- Two of these hinge a truck's tiller arm on its steering stem. 300 a year.
- Datum: the pitch pivot, with the tiller upright.
- Arm: steel tube of 90 x 50 x 3 mm, 90 across the truck. Its open lower end is 40 above the pivot.
- Stem: two ears with flanged bushes stand between the cheeks and take up 63.6 mm. A 16 mm pin passes through all.
- The arm tilts 80 degrees. The top of the stem's flange is 49 below the pivot.
- Switches sit inside the tube near its middle and need the space between the cheeks.
- Load: a driver leans on the grips with 400 N, 400 above the pivot. A stop at the edge of the tube's end, 25 from the pivot's plane, holds the arm upright. When it is pulled right down, the tube's wall lies on a second stop, 40 to 48 from the pivot along the arm.
- Both bores must line up.

Leaning on the grips makes 400 N x 0.4 m = 160 N m. The upright stop is only 25 mm off the pivot's plane, so it pushes with 6.4 kN and the pin pulls back with the same. Each cheek takes 3.2 kN.

The tube is 84 mm wide inside and the ears need 63.6. A 10 mm plate against each wall leaves 64 between them, so the cheek fills the gap and guides the ears sideways. It is laser-cut from S355 and welded into the tube. The laser cuts the pin's bores to 15 mm, not to the 16 drawn. They are bored and reamed in line to 16 after welding, since the heat moves them.

Above the pivot a neck 37 mm wide reaches 30 mm into the tube, which is 44 deep inside. With the arm upright it sees 3,200 / 370 = 9 MPa of pull, and 4 MPa of bending from the push on the grips. With the arm right down, the second stop pushes with up to 160 / 0.04 = 4 kN and the pin with 3.6 kN. Each cheek's 1.8 kN, 40 mm from the tube's end, bends the neck with 72 N m. That is 72,000 / 2,282 = 32 MPa, which S355 bears easily. Round the pin the cheek widens to 68 mm with rounded corners, so it clears the stem's flange 49 below at any tilt. Bearing pressure in the bore is 20 MPa.

The end seam alone can't hold the cheek. Beside the neck there are only 3.5 mm to the tube's walls, 10 deep, and no torch gets to the bottom of that. What it reaches is the 37 mm across the tube's end, where the 3 mm wall allows a throat of 2.1. By itself this seam would see 72,000 / 479 = 150 MPa from the 72 N m, too much for a fillet that is bent each time a driver leans on the arm. So the cheek must also be welded through the tube's side walls. The arm's designer is asked for a slot in each, 12 high and 28 wide with round ends, its middle 55 above the pivot, which is filled with weld onto the cheek. The tube has no such slots yet, and no cheek may be welded in before it has them. The neck backs the whole slot, with 4.5 mm to spare at each end and 9 above it. Even alone, that weld takes 1.8 kN x 55 mm = 99 N m and sees only 99,000 / 1,449 = 68 MPa of shear.

CAD program (build123d, mm):

```python
"""Tiller cheek."""

import math
from build123d import *

CUT = Mode.SUBTRACT
TILLER_PIN = 16
TILLER_LOW = 40


def corners(points, closed=True):
    """Lines and arcs through corners (x, y) or (x, y, radius)."""
    spots, stops = [Vector(p[0], p[1]) for p in points], []
    for k, p in enumerate(points):
        here, radius = spots[k], p[2] if len(p) > 2 else 0
        if not radius:
            stops.append((here, None, here))
            continue
        back, on = (spots[k - 1] - here).normalized(), (spots[(k + 1) % len(spots)] - here).normalized()
        half = math.acos(back.dot(on)) / 2
        reach = radius / math.tan(half)
        stops.append((here + back * reach, here + (back + on).normalized() * (radius / math.sin(half) - radius), here + on * reach))
    edges = []
    for k, (first, middle, last) in enumerate(stops):
        if middle is not None:
            edges.append(Edge.make_three_point_arc(first, middle, last))
        if (closed or k < len(stops) - 1) and (stops[(k + 1) % len(stops)][0] - last).length > 1e-6:
            edges.append(Edge.make_line(last, stops[(k + 1) % len(stops)][0]))
    return edges


def contour(points):
    face = Face(Wire(corners(points)))
    return face if face.normal_at().Z > 0 else -face


def both_sides(points):
    """A right half, closed by its mirror image."""
    return points + [(-p[0], *p[1:]) for p in reversed(points) if p[0]]


def holes(d, points):
    with Locations(*[tuple(p) for p in points]):
        Circle(d / 2, mode=CUT)


TILLER_CHEEK = 10

with BuildPart() as cheek:
    with BuildSketch(Plane.YZ):
        add(contour(both_sides([(34, -34, 33), (34, 18, 25), (18.5, TILLER_LOW - 5, 4), (18.5, TILLER_LOW + 30, 4)])))
        holes(TILLER_PIN, [(0, 0)])
    extrude(amount=TILLER_CHEEK)

result = cheek.part
```
